- Spaces the decks inside a mobile robot; four stand under the middle deck and four on it.
- Distance between deck faces: 152 mm, at both levels.
- Each end takes an M6 x 16 screw on the pillar's axis, through a deck of 4, 6 or 8 mm.
- Worst load on one pillar, braking with full trays: 400 N of compression or 200 N of tension.
- One fitter tightens the screws, with cables and other parts close by.
- Dry interior, 5 to 35 °C.
- 2,400 a year.

The load is small: 400 N on the roughly 190 mm² left round the thread is 2 MPa. What matters is equal length, good threads and a way to hold the pillar while its screw is tightened.

Hexagon bar, 16 mm across flats, gives a spanner a grip anywhere along the length without any milling. Aluminium 6061-T6 is light and cuts quickly. At 2,400 a year the pillar suits a bar-fed lathe, which faces it to 152 mm, drills and taps it.

Both ends have M6 threads 15 mm deep. Through the thinnest deck the screw enters 12 mm, so it can't bottom; through the thickest it still holds 8 mm. The wall round the thread is 5 mm at the flats. Both ends are the same, so the pillar can't be fitted upside down.

The model, in build123d:

```python
"""Tall pillar."""

from build123d import *

HEM_Z = 30
PILLAR_AF = 16
TAP_DEPTH = 15
MAST_DECK_Z = 182
PILLAR_L = MAST_DECK_Z - HEM_Z
PITCH = {3: 0.5, 4: 0.7, 5: 0.8, 6: 1, 8: 1.25}
TOP = (Align.CENTER, Align.CENTER, Align.MAX)


def tapped(places, size, depth):
    """Blind threads, drilled three pitches deeper."""
    with Locations(*places):
        Cylinder(size / 2, depth, align=TOP, mode=Mode.SUBTRACT)
        Cylinder((size - PITCH[size]) / 2, depth + 3 * PITCH[size], align=TOP, mode=Mode.SUBTRACT)


length = PILLAR_L
depth = TAP_DEPTH

with BuildPart() as bar:
    with BuildSketch():
        RegularPolygon(PILLAR_AF / 2, 6, major_radius=False)
    extrude(amount=length)
    tapped([Plane.XY.offset(length), Plane.YX], 6, depth)

result = bar.part
```
